Design the inner half of a gearbox that is also the swing arm of a cleaning robot's left wheel. Datum: motor axis at the motor's face; x to the axle, y up, z outward.

- Motor: Ø24.4 × 31, inward; boss Ø6.2, M3 holes at y ±8.5.
- Gear pins, Ø2: x 11.5, 23 and 36.8.
- Axle: x 52.2, shaft Ø8.2, in a bush Ø11.08 × 10 with its outer end at z 6.6.
- Lid: meets at z 9.2; Ø2.5 screw holes at (6.5, ±11) and (42.5, ±12.8).
- Pivot: on the motor axis, in a Ø28.3 saddle from z −19.1 to −22.
- Spring: 14 N rearward at (−7, 27.5), through a roof slot from x −10.6 to 8.2, y 17 to 19.4, z 4.6 to 9.8.
- Up stop: under the same roof, over the axle at y 14.45, z 6.2 to 12.2.
- Tyre: Ø70, z −0.8 to −16.8; its hub is hollow to Ø54, with a centre boss from z −5.1.

The arm drops 29°. The wheel carries 18 N and 0.8 N m at most, in dust. 100,000 a year.

Gear centres, bush and pivot must stay in line under 18 N at the wheel, so one moulding in glass-filled nylon holds them all. It is a tray with 1.6 mm walls, open at the lid's plane.

The pivot shares the motor's axis, so I carry a drum inward round the can and turn its end into a Ø28 journal. At 14.7 mm radius the drum clears the tyre by 52.2 − 35 − 14.7 = 2.5 mm. The motor's boss sits in a 6.3 mm hole and sets the first mesh; its screws only clamp.

The bush needs 10 mm of length, more than the tray has, so its seat stands 4.6 mm out of the tray's inboard face, into the hollow hub. Only the last 3 mm of the seat is straight and grips in full; the rest is drafted as a lead, from Ø11.13 to Ø11.01, and begins to grip about 4 mm before the straight part. Low bosses carry the gears' thrust around blind pin seats.

A lug 4 mm thick takes the spring. At 29° its flank meets the rear edge of the roof slot, so it is the drop stop too. The tray's round end, 14.4 mm in radius about the axle, meets the up stop.

The part in FreeCAD (millimetres):

```python
"""Left arm case."""

import math
import FreeCAD as App
import Part
from FreeCAD import Vector

DRAFT = 0.55
PINION = 12
PIN_SEAT = 2.03
PIN_FLOOR = 1
CASE_WALL = 1.6
STAGES = [(0.5, 34), (0.5, 34), (0.6, 34), (0.7, 32)]  # module and teeth of the wheel that each 12-tooth pinion drives; 60.7 : 1 in all
CENTRES = [m * (PINION + z) / 2 for m, z in STAGES]
LAYERS = [(2.2, 4.2), (4.5, 6.7), (7, 9.8), (10.1, 14.1)]  # each wheel's place above the motor's face
PIN_LIFTS = [0, 0, 1.2]
CASE_SEAM = 9.2
END_FLOAT = 0.1
SMALL_FACE = (2, 6.2, 17, 3)
SHAFT_D = 8.2
SHAFT_COLLAR = 3.4
BUSH_D = 11
BUSH_L = 10
ARM_L = sum(CENTRES)
ARM_SCREWS = [(6.5, 11), (6.5, -11), (42.5, 12.8), (42.5, -12.8)]
LUG_AT = (-7, 27.5)
LUG_Z = (5.2, CASE_SEAM)
DRUM_R = 15
SMALL_PILOT = 1.7
O = (0, 0)


def taper(z0, z1, draft=DRAFT):
    """How far a drafted wall moves in between z0 and z1."""
    return abs(z1 - z0) * math.tan(math.radians(draft))


def patch(w, h, at, z):
    x0, x1, y0, y1 = at[0] - w / 2, at[0] + w / 2, at[1] - h / 2, at[1] + h / 2
    return Part.makePolygon([Vector(x0, y0, z), Vector(x1, y0, z), Vector(x1, y1, z), Vector(x0, y1, z), Vector(x0, y0, z)])


def spun(profile, at=O):
    """The profile (radius, z) turned about an upright axis."""
    points = [Vector(r, 0, z) for r, z in profile]
    section = Part.Face(Part.makePolygon(points + points[:1]))
    solid = section.revolve(Vector(0, 0, 0), Vector(0, 0, 1), 360)
    solid.translate(Vector(at[0], at[1], 0))
    return solid


def disc(d, at, z0, z1, draft=DRAFT):
    """A round boss from z0 to z1, narrowing by the draft as it goes."""
    return spun([(0, z0), (d / 2, z0), (d / 2 - taper(z0, z1, draft), z1), (0, z1)], at)


def bar(length, w, z0, z1, draft=DRAFT):
    """A bar along x from the origin, its sides narrowing from z0 to z1."""
    a = w / 2
    b = a - taper(z0, z1, draft)
    points = [Vector(0, -a, z0), Vector(0, a, z0), Vector(0, b, z1), Vector(0, -b, z1), Vector(0, -a, z0)]
    return Part.Face(Part.makePolygon(points)).extrude(Vector(length, 0, 0))


def bore(d, places, mouth, end, lead=0.3, draft=0):
    """Holes with a lead-in at the mouth, from which they narrow by the draft."""
    inside = mouth + math.copysign(lead, end - mouth)
    rim = [(d / 2 + lead, mouth), (d / 2, inside)] if lead else [(d / 2, mouth)]
    return [spun([(0, mouth), *rim, (d / 2 - taper(inside, end, draft), end), (0, end)], at) for at in places]


def pad(shape, *solids):
    return shape.multiFuse(list(solids)).removeSplitter()


def pocket(shape, tools):
    for tool in tools:
        shape = shape.cut(tool)
    return shape


# Axes of the gear train, from the output back to the motor
ARM_AXES = [(sum(CENTRES[:n]), 0) for n in range(len(CENTRES), -1, -1)]


def arm_plan(grow, z0, z1, draft=DRAFT):
    motor, axle = ARM_AXES[-1], ARM_AXES[0]
    return pad(
        bar(ARM_L, 25.4 + 2 * grow, z0, z1, draft),
        disc(2 * (DRUM_R + grow), motor, z0, z1, draft),
        disc(28.8 + 2 * grow, axle, z0, z1, draft),
    )


# The gear case is the swing arm: x runs from the motor to the axle, z outward from the motor's face.
motor, axle = ARM_AXES[-1], ARM_AXES[0]
bush_top = LAYERS[3][0] - SHAFT_COLLAR - END_FLOAT

# One half of a gear case, open at the seam
case = arm_plan(0, CASE_SEAM, 0, 1).cut(arm_plan(-CASE_WALL, CASE_SEAM, CASE_WALL))

case = pad(case, *[disc(5.4, at, CASE_SEAM, 0.4) for at in ARM_SCREWS])

# Arm ribs
slope = 2 * taper(CASE_SEAM, 0.4, 1)
ribs = []
for y in (12.65, -12.65):
    wide = patch(1.2, 1.3, (37, y), CASE_SEAM)
    narrow = patch(1.2 - slope, 1.3 - slope, (37, y), 0.4)
    ribs.append(Part.makeLoft([wide, narrow], True, True))
case = pad(case, *ribs)

case = pocket(case, bore(SMALL_PILOT, ARM_SCREWS, CASE_SEAM, 2))
case = pad(case, spun([(12.4, 0), (14.7, 0), (14.4, -18.9), (14, -18.9), (13.95, -22.3), (12.65, -22.3)]))

# The motor's boss sets the first mesh; the screws only hold it.
# The motor's two tapped holes lie square to its first mesh.
motor_screws = [(motor[0], motor[1] + side * SMALL_FACE[2] / 2) for side in (1, -1)]
case = pocket(case, bore(SMALL_FACE[1] + 0.1, [motor], 0, CASE_WALL))
case = pocket(case, bore(SMALL_FACE[3] + 0.3, motor_screws, CASE_WALL, 0, 0))

# Thrust bosses under the three cluster gears, and the blind seats of their pins
for at, (low, _), lift in zip(ARM_AXES[3:0:-1], LAYERS, PIN_LIFTS):
    case = pad(case, disc(4.2, at, 1, low - 0.15))
    case = pocket(case, bore(PIN_SEAT, [at], low - 0.15, PIN_FLOOR + lift))

case = pad(case, disc(14.6, axle, 0, bush_top))
case = pad(case, disc(14.6, axle, 0, bush_top - BUSH_L - 1.2))

# A drafted lead, then a straight land that grips the bush
bush_floor = bush_top - BUSH_L
land = bush_floor + 3
case = pocket(case, bore(BUSH_D + 2 * taper(land, bush_top), [axle], bush_top, land, draft=DRAFT))
case = pocket(case, bore(BUSH_D, [axle], land, bush_floor, 0))
case = pocket(case, bore(SHAFT_D + 0.8, [axle], 0, -6, 0))

# The lug runs from its screw into the wall of the drum
dx, dy = -3.5 - LUG_AT[0], 13.5 - LUG_AT[1]
lug = pad(disc(6, O, LUG_Z[1], LUG_Z[0]), bar(math.hypot(dx, dy), 6, LUG_Z[1], LUG_Z[0]))
lug.rotate(Vector(0, 0, 0), Vector(0, 0, 1), math.degrees(math.atan2(dy, dx)))
lug.translate(Vector(LUG_AT[0], LUG_AT[1], 0))
case = pad(case, lug)
case = pocket(case, bore(2.4, [LUG_AT], LUG_Z[1], LUG_Z[0]))

result = case.removeSplitter()
Part.show(result)
```
